Two 5 x 10 x 4 mm ball bearings carry a small crank on a fixed 5 mm axle. Their facing sides are 3.5 mm apart inside a plain 10 mm bore, which has no shoulder between them. A part is needed on the axle to keep the inner rings at that distance. Those rings are 6.65 mm across at their faces, and the turning outer rings begin at 6.75 mm. The axial load is small and steady. Ten are needed each year.

Only the inner rings stand still with the axle, so the spacer may touch nothing else. An outside of 6.65 mm would use their full face, but end only 0.05 mm short of the outer rings on each side. The play in the bore lets the spacer sit 0.05 mm off centre, so it would have no clearance left and could rub and drag on them. The outside is therefore 6.4 mm, which leaves over 0.1 mm even then.

The bore is 5.1 mm. It slips over the 5 mm axle with 0.1 mm of play, because the axle needs no guidance here. The remaining wall is 0.65 mm, ample for a light axial load. The length of 3.5 mm matters as much as the outside: it sets the bearings' distance. Free-cutting brass suits so small a ring, which is drilled, turned and parted from bar. The edges stay square, to keep the narrow end faces whole.

CAD program (build123d, mm):

```python
"""Crank spacer."""

from build123d import *

CUT = Mode.SUBTRACT
AXLE_BEARING = (5, 10, 4)  # MR105
SPACER_D = 6.4  # clear of the outer rings, even when the spacer sits off centre
SPACER_BORE = 5.1
CRANK_HUB_Y = 11.5
PINION_END = 23


def round_z(d, z0, z1, x=0, y=0, mode=Mode.ADD):
    with Locations((x, y, (z0 + z1) / 2)):
        Cylinder(d / 2, abs(z1 - z0), mode=mode)


outside = SPACER_D
bore = SPACER_BORE
length = PINION_END - CRANK_HUB_Y - 2 * AXLE_BEARING[2]
edge = 0
mouth = 0

with BuildPart() as piece:
    round_z(outside, 0, length)
    if edge:
        chamfer(piece.edges().filter_by(GeomType.CIRCLE), edge)
    if bore:
        round_z(bore, 0, length, mode=CUT)
    if mouth:
        chamfer(piece.edges().filter_by(GeomType.CIRCLE).sort_by(SortBy.RADIUS)[:2], mouth)

result = piece.part
```
